A small drone carries its satellite and compass module in a round housing on top, and this is the housing's lower shell. From the housing's axis, with X forward and Z = 0 at the seam, the module is a 42 mm disc, 1 mm thick, cut off at X = 17, with its top face at the seam. It has 2.4 mm screw holes at 17.5 mm radius and 60, 180 and 300 degrees, and 2.1 mm locating holes at 90 and 270 degrees. The upper shell is 49 mm across, with a rebate 1.4 mm deep from 0.95 mm inside its edge; above each screw hole it has a pilot for a 2.2 mm screw, 6 mm deep. Two rubber cable guards leave forward at Y = ±6.5, with round 4.6 mm necks centred on the seam. A 30 x 15 mm foam pad holds the shell from below. Sun and dust; 10,000 a year.

The shell must locate the module, then let screws clamp it from below, where their heads are out of the weather. I mould it in white ASA for sunlight.

It is 4.5 mm high with a 1.5 mm floor. Three hollow posts hold the module 2 mm above that floor. Each has a 2 mm deep well for a 1.8 mm screw head, with 1.5 mm of plastic over it. An 8 mm screw then enters the upper shell by 5.5 mm. The wells lie outside the foam pad.

Two pegs, 1.9 mm at the tip, stand up to the seam and hold the module over its screw holes while the housing is closed.

The lip is 0.95 mm thick and 1.2 mm high, and fits the upper shell's rebate with 0.2 mm of play. At the front it is cut away over 5 mm at each cable guard, and the wall has a half-round seat for the neck.

The part in CadQuery (millimetres):

```python
"""Puck base, drawn upside down (turned over about X): Z = 0 is the seam, and Z runs down from it to the floor."""

from math import cos, radians, sin
import cadquery as cq

WALL = 1.5
CASE_DRAFT = 1
SCREW_HOLE = 2.4
HEAD_ROOM = 4.6
SIDE, LIP, LIP_H = 2.1, 0.95, 1.2    # the side walls overlap: each base's lip stands inside its lid's skirt
PUCK_R = 24.5
PUCK_BASE_H = 4.5
MODULE_T = 1
PUCK_SCREW_R, PEG_D = 17.5, 2
PUCK_SCREWS, PUCK_PEGS = ([(PUCK_SCREW_R * cos(radians(a)), PUCK_SCREW_R * sin(radians(a))) for a in angles] for angles in ((60, 180, 300), (90, 270)))
BOOT_Y = 6.5
BOOT_NECK = 4.6
EDGE = 2


def case_block(radius, height, edge):
    """The drafted outside of a case half, or the room in it."""
    return (
        cq.Workplane("XY")
        .circle(radius)
        .extrude(height, taper=CASE_DRAFT)
        .faces(">Z")
        .edges()
        .fillet(edge)
    )


def cones(points, bottom_r, top_r, z, height):
    """Upright cones that start at z."""
    cone = cq.Solid.makeCone(bottom_r, top_r, height, pnt=cq.Vector(0, 0, z))
    return cq.Workplane("XY").pushPoints(points).eachpoint(cone)


# A hollow case half with the lip that fills its lid's rebate
outside = case_block(PUCK_R, PUCK_BASE_H, EDGE)
room = case_block(PUCK_R - SIDE, PUCK_BASE_H - WALL, max(EDGE - WALL, 0.5))
lip = cq.Workplane("XY").circle(PUCK_R - SIDE + LIP).circle(PUCK_R - SIDE).extrude(-LIP_H)
base = outside.cut(room).union(lip)

# The half that a board is sunk in: its hollow posts hide the screw heads
post_r = HEAD_ROOM / 2 + 1.1
floor_z = PUCK_BASE_H - WALL
base = (
    base.union(cones(PUCK_SCREWS, post_r, post_r + 0.1, MODULE_T, PUCK_BASE_H - MODULE_T - 1))
    # The edges where free-standing bosses meet the floor
    .edges("%CIRCLE")
    .filter(lambda e: abs(e.Center().z - floor_z) < 0.01 and e.radius() < post_r + 0.2)
    .fillet(WALL / 3)
)
head_depth = PUCK_BASE_H - MODULE_T - WALL
base = (
    base.faces(">Z")
    .workplane(origin=(0, 0, 0))
    .pushPoints(PUCK_SCREWS)
    .hole(SCREW_HOLE)
    .cut(cones(PUCK_SCREWS, HEAD_ROOM / 2 - 0.1, HEAD_ROOM / 2, PUCK_BASE_H - head_depth, head_depth))
)

# Half a round seat for each boot; the lip is cut away there
seats = (
    cq.Workplane("YZ", origin=(PUCK_R - 4, 0, 0))
    .pushPoints([(BOOT_Y, 0), (-BOOT_Y, 0)])
    .circle(BOOT_NECK / 2)
    .extrude(6)
)
lip_gaps = (
    cq.Workplane("XY", origin=(0, 0, -2 * LIP_H))
    .pushPoints([(PUCK_R - 1, BOOT_Y), (PUCK_R - 1, -BOOT_Y)])
    .box(6, BOOT_NECK + 0.4, 2 * LIP_H, centered=(True, True, False))
)
base = base.cut(seats).cut(lip_gaps)

# hold the module over its screw holes
base = base.union(cones(PUCK_PEGS, PEG_D / 2 - 0.05, PEG_D / 2, 0, PUCK_BASE_H - 1))

result = base
```
